This part closes the open front of a sealed home battery module (IP66, 0 to 40 °C) and carries its button and charge lights; 40,000 are needed a year. The body offers a flat 604 x 374 mm rim with a soft 3 mm gasket in a 2.3 mm deep groove, whose outer edge runs at x ±292, y ±177 from the middle, and 24 M4 threads: eight along each long side, 81 mm apart at y ±181.5, and four along each short side, 72 mm apart at x ±296.5. At y 0 it takes an M19 push button with its own O-ring at x 143.5, five lights at x 0 to 80, 20 mm apart, and two 4.2 mm posts for their board at x -20 and 100, lights and posts sealed over by a clear cover; inside pressure reaches 10 kPa, and a front panel leaves 4.8 mm above the rim for this part and 2.2 mm screw heads.

The rim is flat, so the lid is a flat sheet without folds: outline and holes are punched in one stroke from galvanised steel DX51D, which needs no coating behind the panel.

It is 1.9 mm thick. With the 2.2 mm screw heads that makes 4.1 of the 4.8 mm available. The thickness holds the gasket down between screws: the squeeze is 23% at a screw and an estimated 21% midway, still to be tested.

The 24 screw holes are 4.5 mm wide and start 2.25 mm outside the groove, so no screw needs a seal of its own. At 10 kPa the lid is pushed off with 0.01 N/mm² x 580 x 350 mm = 2,030 N, or 85 N a screw.

The button's hole is 19.2 mm, which leaves a land under its head for the O-ring. The lights shine through 5 mm holes. These and the two post holes lie in one line, so that a single narrow cover seals all seven.

The part in CadQuery (millimetres):

```python
"""Lid. It carries the button and the light board, so that the module is tight without its panel"""

import cadquery as cq

CLEAR = {3: 3.4, 4: 4.5, 5: 5.5, 6: 6.6}  # clearance holes
LIGHTS = [(20 * k, 0) for k in range(5)]
LIGHT_X = LIGHTS[2][0]
LID_LIGHT_D = 5
LIGHT_POSTS = [(LIGHT_X - 60, 0), (LIGHT_X + 60, 0)]
STANDOFF = (4.2, 5)
BUTTON_X = 143.5
BUTTON_THREAD = 19
BUTTON_HOLE = BUTTON_THREAD + 0.2
LID_T = 1.9
ROOM_X = 285
ROOM_Y = 170
ROOM_R = 8
FLANGE_X = 302
FLANGE_Y = 187
LID_PITCH, LID_SCREW_OUT = (81, 72), 11.5
LID_SCREWS = [*[(LID_PITCH[0] * (k + 0.5), s * (ROOM_Y + LID_SCREW_OUT)) for s in (-1, 1) for k in range(-4, 4)],
              *[(s * (ROOM_X + LID_SCREW_OUT), LID_PITCH[1] * (k + 0.5)) for s in (-1, 1) for k in range(-2, 2)]]
LID_HOLES = [(CLEAR[4], LID_SCREWS), (BUTTON_HOLE, [(BUTTON_X, 0)]), (LID_LIGHT_D, LIGHTS), (STANDOFF[0], LIGHT_POSTS)]

lid = (
    cq.Workplane("XY")
    .rect(2 * FLANGE_X, 2 * FLANGE_Y)
    .extrude(LID_T)
    .edges("|Z")
    .fillet(ROOM_R)
)
for d, at in LID_HOLES:
    holes = cq.Workplane("XY").pushPoints(at).circle(d / 2).extrude(LID_T)
    lid = lid.cut(holes)

result = lid
```
